- Joins the two telescoping intake tubes of a bottle-top dispenser, so that one set reaches the floor of different bottles. It must let no air in and keep the length that is set.
- Datum: the top end of the outer tube.
- Outer tube: FEP, 10 mm outside, 8.4 mm inside; the gland stays on it.
- Inner tube: FEP, 8 mm outside, sliding through over about 110 mm.
- Seal: a bought O-ring, 7.5 × 1 mm, on the inner tube.
- Sliding takes 5 to 15 N by hand, and the gland must not come off the outer tube.
- A return tube hangs alongside, its near edge 8.5 mm from the common axis.
- Immersed in or wetted by acids and solvents, 15 to 40 °C; steamed at 121 °C.
- 20,000 a year.

The O-ring does two jobs here, sealing the sliding tube and holding its length. Its room is 9.6 mm across around the 8 mm tube, which leaves 0.8 mm for the 1 mm cord. Stretched on the tube, the cord is squeezed by about a sixth. The outer tube weighs only some 7 g, so even 5 N of friction holds it.

The ring lies in a space 1.4 mm high between the gland's inner lip and the end of the outer tube. The tube thus closes the groove, and the mould needs no deep undercut. The room alone would barely stop the tube there: it would leave a ledge only 0.06 mm wide, and it is no narrower than the ridge that the tube has already passed, 9.6 mm. Pushed too far, the tube would pinch the ring and sliding would turn stiff. So a small rim narrows the room's mouth to 9.2 mm, which makes the ledge 0.26 mm wide. The rim slopes back over 0.3 mm, in the corner that the round cord leaves empty, and stretches by some 4% as it comes off the mould's core. Sliding at 15 N presses on the ledge with 2 MPa, where PFA yields near 14. Assembly may push harder, so before any are made its fixture needs a stop that ends the push with 12 mm of tube in the gland.

Below, the gland reaches 12 mm down over the tube. The bore averages 0.2 mm under the tube's 10 mm, and a small ridge 8.5 mm down bites when the tube is pulled. A flared mouth starts the tube.

At the top an 8.3 mm hole guides the inner tube. The outside is 12.6 mm at most, so it passes the return tube with 2.2 mm to spare. PFA is moulded, since the gland sits in the reagent.

The model, in OpenSCAD:

```openscad
// Tube gland. Origin on the extension's top. Its O-ring seals on the intake tube and keeps the length that is set.

$fn = 96;

PLAY = 0.15;  // a side, between mouldings
TIGHT = 0.2;  // on the diameter, in moulded push fits
BARB = 0.1;  // how far a barb stands over its push fit
SUCTION_D = 8;
GLAND_L = 12;
EXTENSION_D = 10;
SLIDE_GLAND = 9.6;
SLIDE_W = 1.4;
RIM = 0.2;  // how far the rim that stops the outer tube stands into the ring's room

r = (EXTENSION_D - TIGHT) / 2;
hole = SUCTION_D / 2 + PLAY;

module gland() {
    rotate_extrude()
        polygon([
            [r + 0.4, -GLAND_L],
            [r + 1.4, -GLAND_L],
            [r + 1.2, SLIDE_W],
            [hole + 1, 3],
            [hole, 3],
            [hole, SLIDE_W],
            [SLIDE_GLAND / 2, SLIDE_W],
            [SLIDE_GLAND / 2, 1.5 * RIM],  // sloped, to clear the cord and slip off the core
            [SLIDE_GLAND / 2 - RIM, 0],
            [r - 0.04, 0],
            [r + 0.04, 3.8 - GLAND_L],
            [r - BARB, 3.5 - GLAND_L],
            [r + 0.1, 1 - GLAND_L]
        ]);
}

gland();
```
